This part limits a door handle's spindle to a quarter turn. Heights count forward from the face on which the door cam seats.

- Spindle: steel, 7.9 mm square up to 2.5 mm, then a 12 mm neck. A snap ring 14.1 mm across lies at 3.7 to 4.7 mm, and a 16 mm shim in front of it.
- Housing: a plastic boss whose end is at 0.3 mm, with a 16.4 mm recess up to 7.1 mm and the neck's bearing in front of it. A notch in its wall spans 135° up to a floor at 9.8 mm. A nut of 20.5 mm bore surrounds the boss.
- The notch's ends must stop the spindle 90° apart, at 5.5 Nm.
- The same part must serve left and right doors.
- A nut clamps door cam and this part against the neck with 9.4 kN.
- The spindle must not be clamped to the housing.
- 50,000 a year.

The notch spans 135° and the travel is 90°, so the lug spans 45°. The 8 mm square hole lets the washer be set a quarter turn on, which reverses the hand.

The clamp force lands on the narrow ring between neck and square, about 42 mm², or 220 MPa. That calls for steel. Sintering gives square, lug and steps in one pressing, provided the sides are straight and the levels few.

The lug runs from 8.2 to 9.9 mm radius, clear of the nut round the boss. It is 9.3 mm high: long enough to spread the stop's load on the plastic, and 0.5 mm short of the notch's floor, so the cam's nut cannot clamp the spindle there.

The disc is 16.2 mm across and 2.5 mm thick under the neck. A 1 mm rim round the neck and a step outside the snap ring stiffen the lug's root.

The model, in OpenSCAD:

```openscad
// Stop washer. From the face on which the door cam seats.

$fn = 96;

EDGE_R = 0.4;
PLAY = 0.2;  // running fits
BOSS_AF = 20;
RECESS_D = 16.4;
// the lug reaches past the recess, to where the neck's bearing backs the stop faces
STOP_T = 2.5;
LUG_H = 9.3;
LUG_ANGLE = 45;
// a rim round the neck and a step round the snap ring stiffen the lug's root
STEP_H = 1;
STEP_DRAFT = 5;
NECK_D = 12;  // its end backs stop washer and door cam
SQUARE_HOLE = 8;
CLIP_W = 1.3;
CLIP_ROOT = 11.5;

eps = 0.01;

// The lug's sector, from the washer's middle out to radius r. It points to -Y.
module lug_sweep(r) {
    half = LUG_ANGLE / 2;
    polygon(concat(
        [[0, 0]],
        [for (a = [-half : 360 / $fn : half]) [r * sin(a), -r * cos(a)]]
    ));
}

module square_hole() {
    translate([0, 0, -eps])
        linear_extrude(STOP_T + 2 * eps)
            offset(r = EDGE_R) offset(delta = -EDGE_R)
                square(SQUARE_HOLE, center = true);
}

module washer() {
    difference() {
        union() {
            difference() {
                linear_extrude(LUG_H) lug_sweep((BOSS_AF - PLAY) / 2);
                translate([0, 0, STOP_T + 2 * STEP_H]) cylinder(d = RECESS_D, h = LUG_H);
            }
            cylinder(d = RECESS_D - PLAY, h = STOP_T + STEP_H);
        }

        for (step = [
            [STOP_T, NECK_D + PLAY],
            [STOP_T + STEP_H, CLIP_ROOT + 2 * (CLIP_W + PLAY)]
        ]) {
            r = step[1] / 2;
            h = STEP_H + eps;
            translate([0, 0, step[0]])
                cylinder(r1 = r, r2 = r + h * tan(STEP_DRAFT), h = h);
        }

        square_hole();
    }
}

washer();
```
